Locate a sheet-metal pressing by its slot. The slot is 16.2 mm wide in 2 mm sheet. Datum is the top face of the holder below, and the sheet's middle comes to rest 31 mm above it. The sheet is lowered from above and arrives within 1.5 mm of its place.

The holder offers a bore of 12 H7, 16 mm deep, and below it an M10 thread that goes on to a depth of 31 mm. A pressing weighs up to 15 kg; take a sideways shove of its own weight, 150 N, at sheet height. There are about 200,000 loadings a year, amid weld spatter, and worn parts are changed on the spot with hand tools. The line needs four a year.

Wear and position decide this pin. It is turned from 16MnCr5, case hardened and ground, while the thread stays soft so that it doesn't crack.

The body is 16 mm, which leaves 0.2 mm in the slot. It keeps that size up to 35 mm, 3 mm above the seated sheet. A 12 mm cone then runs to a 3 mm tip, which easily finds a slot 1.5 mm off.

A thread centres badly, so a ground shank, 11.99 mm and 15 mm long, fits the bore and takes the side load. The M10 end below only pulls the shoulder down. At the shoulder the shove gives 150 N × 31 mm / 169 mm³ = 27.5 MPa.

A 5 mm cross hole, 7 mm up, takes a tommy bar for changing it.

CAD program (CadQuery, mm):

```python
"""Fixed pin."""

import math
import cadquery as cq

LEAD_CHAMFER = 1                                        # of turned ends; mouths of holes and milled edges are broken 0.3
STUD_THREAD, STUD_LONG, STUD_RELIEF = 10, 14, (7.8, 2.5)        # threaded end of the pin
SLIP = 0.01
SHEET = 2
SHIM = 5
BLOCK_HIGH = 25
SEAT = SHEET / 2 + BLOCK_HIGH + SHIM
PIN_D, PIN_POINT, PIN_TIP, PIN_PROUD, PIN_BAR_HOLE, PIN_BAR_AT = 16, 12, 3, 16, 5, 7
PIN_SHANK, PIN_SHANK_LONG = 12, 15                      # g6 in H7: the ground shank centres a pin and takes its side load, the thread only draws it home
SHORT_PIN = SEAT + PIN_PROUD


def studded(body, shoulder=0):
    """Half section of a turned piece: its body, and below the shoulder a threaded end with a lead-in and a round relief groove."""
    crest, root, r, tip = STUD_THREAD / 2, STUD_RELIEF[0] / 2, STUD_RELIEF[1] / 2, shoulder - STUD_LONG
    run_out = (crest, shoulder - r - math.sqrt(r ** 2 - (root + r - crest) ** 2))
    return (
        cq.Workplane("XZ")
        .moveTo(*run_out)
        .threePointArc((root, shoulder - r), (root + r, shoulder))
        .polyline([*body, (0, tip), (crest - LEAD_CHAMFER, tip), (crest, tip + LEAD_CHAMFER)], includeCurrent=True)
        .close()
    )


long = SHORT_PIN

r, shank, lead = PIN_D / 2, (PIN_SHANK - SLIP) / 2, LEAD_CHAMFER / 2
part = studded(
    [(shank - lead, -PIN_SHANK_LONG), (shank, lead - PIN_SHANK_LONG), (shank, 0), (r, 0), (r, long - PIN_POINT), (PIN_TIP / 2, long), (0, long)],
    -PIN_SHANK_LONG,
).revolve(360, (0, 0), (0, 1))
bar_hole = cq.Workplane("XZ", origin=(0, r, PIN_BAR_AT)).circle(PIN_BAR_HOLE / 2).extrude(PIN_D)       # for a tommy bar

result = part.cut(bar_hole)
```
